- Holds the motor and two gear journals of a scanner's carriage drive at their exact centres. 40,000 a year.
- Datum: pulley axis, (x, y) in mm, seen from above.
- Gears hang below: pulley journal at (0, 0), intermediate gear at (-4.3, 24.6). Both journals have 3 mm tails.
- Motor on top at (-7.3, 41.1), with a 9.9 mm centring boss. Its ears take M3 screws at (3.0, 28.9) and (-17.5, 53.4).
- Two posts of the housing, for 3 mm tapping screws, at (-6, -40) and (-2, 60), level with each other.
- A guide rod's end lies at y = -28, its top level with the posts; it must not lift.
- Room: side wall at x = -23; the carriage comes to x = 5 beside the rod.
- Belt pull on the pulley journal: about 8 N along x, 3.5 mm below the bracket.

Gear centres of 25 and 16.75 mm must repeat on every piece, so all holes and the outline are cut in one stroke of a compound die. The material is 1.5 mm galvanised steel, which needs no later coating and stays flat under an 8 N belt pull. A moulded plate would creep under the motor's warmth and the constant pull.

The plate is flat, 32.5 x 112 mm. Its narrow lower arm passes over the rod's end and holds it down, so the rod needs no clamp there; the arm's edge at x = 4 stays 1 mm clear of the carriage. The upper part widens for the motor's ears. These have 4.2 mm holes for clinch nuts, because 1.5 mm of steel holds too little M3 thread. Journal tails are riveted into 3.1 mm holes. The least metal beside a hole is 2.45 mm, more than 1.5 thicknesses, so the edge doesn't bulge in piercing. Corners have 3 mm radii.

The model, in CadQuery:

```python
"""Motor bracket, seen from above. The pulley axis is at (-194, 28), not at the origin; z = 0 is the underside."""

import math
import cadquery as cq

SIDES = (-1, 1)


def polar(centre, radius, angle):
    return centre[0] + radius * math.cos(math.radians(angle)), centre[1] + radius * math.sin(math.radians(angle))


CLEAR_D = 3.4
PLATE_T = 1.5
PLATE_R = 3
TAIL_D = 3
FINE = 0.5
MOTOR_TEETH = 17
MOTOR_BOSS_D = 10
CLINCH_D = 4.2
SCAN_MOTOR_SPAN = 32
SCAN_MOTOR_TURN = 130
SCAN_LINE = 100
SCAN_WHEEL = 50
SCAN_PINION = 23
PULLEY_WHEEL = 77
PULLEY = (-194, 28)
BRACKET_SCREWS = [(-200, -12), (-196, 88)]
BRACKET_PLAN = [(-207, -18), (-190, -18), (-190, 45), (-184, 51), (-184, 94), (-206, 94), (-216.5, 84), (-216.5, 60), (-207, 44)]
SCAN_GEAR = polar(PULLEY, FINE * (SCAN_PINION + PULLEY_WHEEL) / 2, SCAN_LINE)
SCAN_MOTOR = polar(SCAN_GEAR, FINE * (MOTOR_TEETH + SCAN_WHEEL) / 2, SCAN_LINE)
SCAN_EARS = [polar(SCAN_MOTOR, s * SCAN_MOTOR_SPAN / 2, SCAN_MOTOR_TURN) for s in SIDES]


def motor_plate(plan, motor, ears, studs, screws):
    return (
        cq.Workplane("XY")
        .polyline(plan)
        .close()
        .extrude(PLATE_T)
        .edges("|Z")
        .fillet(PLATE_R)
        .faces(">Z")
        .workplane(origin=(0, 0, 0))
        .pushPoints([motor])
        .hole(MOTOR_BOSS_D)
        .pushPoints(ears)
        .hole(CLINCH_D)
        .pushPoints(studs)
        .hole(TAIL_D + 0.1)
        .pushPoints(screws)
        .hole(CLEAR_D)
    )


result = motor_plate(BRACKET_PLAN, SCAN_MOTOR, SCAN_EARS, [SCAN_GEAR, PULLEY], BRACKET_SCREWS)
```
